- A mixer's plastic housing must hang in a stand, go in from above and come out again without tools. This part holds it.
- Datum: the housing's axis, at the level of its shoulder. The housing is 52 mm across above the shoulder and 48.4 mm below. Air outlets begin about 13 mm above it and must stay open.
- A 12 mm arm comes from behind, with its axis level, 5.5 mm above the shoulder and 10.5 mm to the left. Its end face is 62 mm behind the datum and carries an M8 x 1.25 stud, 12 mm long.
- One star knob does the clamping: 31 mm across, on a hub 13 mm across and 8 mm high, with an M6 stud 20 mm long, turned with 0.8 N·m.
- The mixer weighs 6.6 N, and someone may lean on it with 20 N. It must not fall through while the knob is loose. A 3 N push sideways, 112 mm below the shoulder, must not shift it.
- Yearly need: 3,000.

The housing must be safe before it is clamped, so a ledge carries it and the knob only stops it moving. The ledge is 2 mm thick with a 49 mm bore: the lower housing passes with 0.3 mm to spare all round, and the shoulder doesn't. Above it the bore is 52.3 mm. The ring is 15 mm high, so it ends where the air outlets begin.

A 3 mm slit runs through one side and out along a tail. To take up 0.3 mm on the diameter, the slit closes by about 0.9 mm at the bore and 1.2 mm at the knob. The thinner half of the tail has a clearance hole and the thicker half is tapped for the knob. The arm screws into the thicker half too, so clamping doesn't move it. The knob sits 41.5 mm from the centre, just far enough to turn beside the ring.

I mill it from 6061-T6 plate, slit it last and anodise it. The tail's inside corners have a 3.5 mm radius for the cutter. How firmly it grips the plastic is still to be tested.

The model, in CadQuery:

```python
"""Ring.

The origin is on the housing's axis at the ring's mid-height, 5.5 mm above the
brief's datum. Z points up, +Y back toward the arm, and -X to the left.
"""

import cadquery as cq

BOLT_HOLE = 6.6
ARM_M = 8
ARM_STUD = 12
RING_D = 62
RING_BORE = 52.3
RING_H = 15
LEDGE_BORE, LEDGE_H = 49, 2  # the housing's shoulder rests on this ledge, with the air outlets above the ring
TAIL_L, TAIL_WIDE, TAIL_THIN, SLIT, TAIL_R = 62, 18, 10, 3, 3.5
RING_ARM_X, RING_KNOB_Y, RING_KNOB_DEPTH = -10.5, 41.5, 13.5
KNOB_M = 6

tail = (
    cq.Workplane("XY", origin=(-TAIL_WIDE, 0, 0))
    .box(TAIL_WIDE + TAIL_THIN, TAIL_L, RING_H, centered=(False, False, True))
)
slit = cq.Workplane("XY").box(SLIT, TAIL_L, RING_H, centered=(True, False, True))
ledge_bore = cq.Workplane("XY").circle(LEDGE_BORE / 2).extrude(RING_H / 2, both=True)
bore = (
    cq.Workplane("XY", origin=(0, 0, RING_H / 2))
    .circle(RING_BORE / 2)
    .extrude(-(RING_H - LEDGE_H))
)

knob_plane = cq.Workplane("YZ", origin=(0, RING_KNOB_Y, 0))
bolt_hole = knob_plane.circle(BOLT_HOLE / 2).extrude(TAIL_THIN)
knob_hole = knob_plane.circle(KNOB_M / 2).extrude(-RING_KNOB_DEPTH)
arm_hole = (
    cq.Workplane("XZ", origin=(RING_ARM_X, TAIL_L, 0))
    .circle(ARM_M / 2)
    .extrude(ARM_STUD + 1.5)
)

ring = (
    cq.Workplane("XY")
    .circle(RING_D / 2)
    .extrude(RING_H / 2, both=True)
    .union(tail)
    .edges(cq.selectors.BoxSelector((-TAIL_WIDE - 1, 1, -1), (TAIL_THIN + 1, TAIL_L - 1, 1)))
    .fillet(TAIL_R)
    .cut(ledge_bore)
    .cut(slit)
    .cut(bore)
    .cut(bolt_hole)
    .cut(knob_hole)
    .cut(arm_hole)
)

result = ring
```
